A busway plug-in box has an opening in its top, 20 to 200 mm from the line end and up to 86 mm either side of centre. Close it around the moving contacts, and hang the box's line end. Positions: sideways from centre / from line end; heights from the box top.

- M5 threads in the box: ±80/24, ±80/54, ±90/197. The first four also hold side guards on top.
- Contact housing: 107 wide, from 25 to 153, moving 26 vertically.
- Hanger: upright face 5 outside the line end, two M6 at ±35, 27 up. It pulls up with 475 N (118 weight + 440 x 372/459 from plugging in), 11 farther out.
- Locating pin: 12 diameter, at 22/9, foot 65 up, screwed from below.
- Interlock: two 8 mm spacers at 69.5 right, guided here, moving from 99.4 to 107 and from 150.4 to 158.

Indoor use, 1,500 a year.

Hanger, locating pin and contacts must all line up with the busway, so one folded sheet positions the first two and surrounds the third. It is laser-cut from 2.5 mm S355, folded, tumbled and powder coated.

The flat part, 204 x 198 mm, overlaps the box's opening by 16 mm at its widest, 7 mm in front and 11 mm behind. Its own opening, 110 x 133 mm, leaves the contact housing 1.5 mm at each side.

At the line end a leaf 180 mm wide folds up 41 mm and takes the hanger's two screws. A 34 mm wide strip of the same leaf runs on to 65 mm and folds back over the deck as a shelf for the pin. The pin needs no bracket of its own.

The hanger's pull sets the leaf's width. At 112 mm, only 10.5 mm of sheet at each side, in front of the opening, would join it to the screwed part. Half the pull, 34 mm away, would twist each of these necks with 475 / 2 x 34 = 8,100 N mm, and they yield right through at 205 x 2.5² / 2 x (10.5 - 2.5 / 3) = 6,200 N mm. So the leaf and the flat strip that leads to it are 180 mm wide and run straight into the deck's sides. The pull then bends the deck's two sides at the front screws, 83 mm of sheet in all, to 475 x 40 x 6 / (83 x 2.5²) = 220 MPa, and S355 yields at 355.

Two slots, 8.6 x 17.1 mm, guide the interlock's spacers with 0.3 mm at each side. They are 1.5 mm longer than the spacers need, so the slots never end the stroke.

The part in CadQuery (millimetres):

```python
"""Deck. Heights count from 205 mm below the box top."""

from math import asin, cos, degrees, radians, sin, tan
import cadquery as cq

BRACKET = 2.5
CLEAR5 = 5.5
CLEAR6 = 6.6
TOP = 205
GUARD_SCREWS, DECK_SCREWS = [(x, y) for x in (-80, 80) for y in (24, 54)], [(-90, 197), (90, 197)]
HANGER_BACK = -5
HANGER_XS = (-35, 35)
FRONT_HANGER_Z = 232
LOCATOR = (22, 9)
LOCATOR_Z = 270
SLIDE_SCREWS = [(69.5, 107), (69.5, 158)]
STAB_Y = 89
STAB_WIDE = 107
STAB_LONG = 128
AXIS_Z = 133
HANDLE = (-125, AXIS_Z)
HANDLE_SWING = 50
BAIL, BAIL_X, BAIL_T, BAIL_RISE, TONGUE = (120, AXIS_Z), 179, 5, 17, 107
TONGUE_X = BAIL_T / 2 - BAIL_X
BAIL_TILT = degrees(asin((HANDLE[0] - TONGUE_X) * tan(radians(HANDLE_SWING / 2)) / TONGUE))


def polar(radius, angle, centre=(0, 0)):
    return centre[0] + radius * cos(radians(angle)), centre[1] + radius * sin(radians(angle))


DRIVER_HEAD = polar(BAIL_RISE, 90 - BAIL_TILT, BAIL)
SLIDE_TRAVEL = 2 * (DRIVER_HEAD[0] - BAIL[0])
SLIDE_SLOTS = [(x, y - SLIDE_TRAVEL / 2) for x, y in SLIDE_SCREWS]


def level(z):
    return cq.Workplane("XY", origin=(0, 0, z))


def pads(plane, high, size, *points):
    """Extrudes a rounded rectangle (wide, long, radius) at each point."""
    wide, long, radius = size
    return plane.pushPoints(points).rect(wide, long).extrude(high).edges("|Z").fillet(radius)


x, y = LOCATOR
front = HANGER_BACK + BRACKET
bend = HANGER_BACK + 2 * BRACKET  # bends have an inner radius of one thickness

plate = (
    pads(level(TOP), BRACKET, (204, 198, 2), (0, 112))
    .cut(pads(level(TOP), BRACKET, (STAB_WIDE + 3, STAB_LONG + 5, 3), (0, STAB_Y + 1)))
    .cut(level(TOP).pushPoints(DECK_SCREWS + GUARD_SCREWS).circle(CLEAR5 / 2).extrude(BRACKET))
    .cut(pads(level(TOP), BRACKET, (8.6, 9.5 + SLIDE_TRAVEL, 4), *SLIDE_SLOTS))
)

hanger = (
    cq.Workplane("YZ", origin=(-90, 0, 0))  # wide enough to join the deck's sides, beside the opening
    .moveTo(HANGER_BACK, 246)
    .lineTo(HANGER_BACK, TOP + 2 * BRACKET)
    .tangentArcPoint((bend, TOP), relative=False)
    .lineTo(20, TOP)
    .lineTo(20, TOP + BRACKET)
    .lineTo(bend, TOP + BRACKET)
    .tangentArcPoint((front, TOP + 2 * BRACKET), relative=False)
    .lineTo(front, 246)
    .close()
    .extrude(180)
)
hanger_holes = (
    cq.Workplane("XZ", origin=(0, HANGER_BACK, 0))
    .pushPoints([(hx, FRONT_HANGER_Z) for hx in HANGER_XS])
    .circle(CLEAR6 / 2)
    .extrude(-BRACKET)
)

locator = (
    cq.Workplane("YZ", origin=(x - 15, 0, 0))
    .moveTo(y + 9, LOCATOR_Z)
    .lineTo(bend, LOCATOR_Z)
    .tangentArcPoint((HANGER_BACK, LOCATOR_Z - 2 * BRACKET), relative=False)
    .lineTo(HANGER_BACK, 240)
    .lineTo(front, 240)
    .lineTo(front, LOCATOR_Z - 2 * BRACKET)
    .tangentArcPoint((bend, LOCATOR_Z - BRACKET), relative=False)
    .lineTo(y + 9, LOCATOR_Z - BRACKET)
    .close()
    .extrude(34)
)
locator_hole = level(LOCATOR_Z).pushPoints([LOCATOR]).circle(CLEAR5 / 2).extrude(-BRACKET)

deck = plate.union(hanger.cut(hanger_holes)).union(locator.cut(locator_hole))

result = deck
```
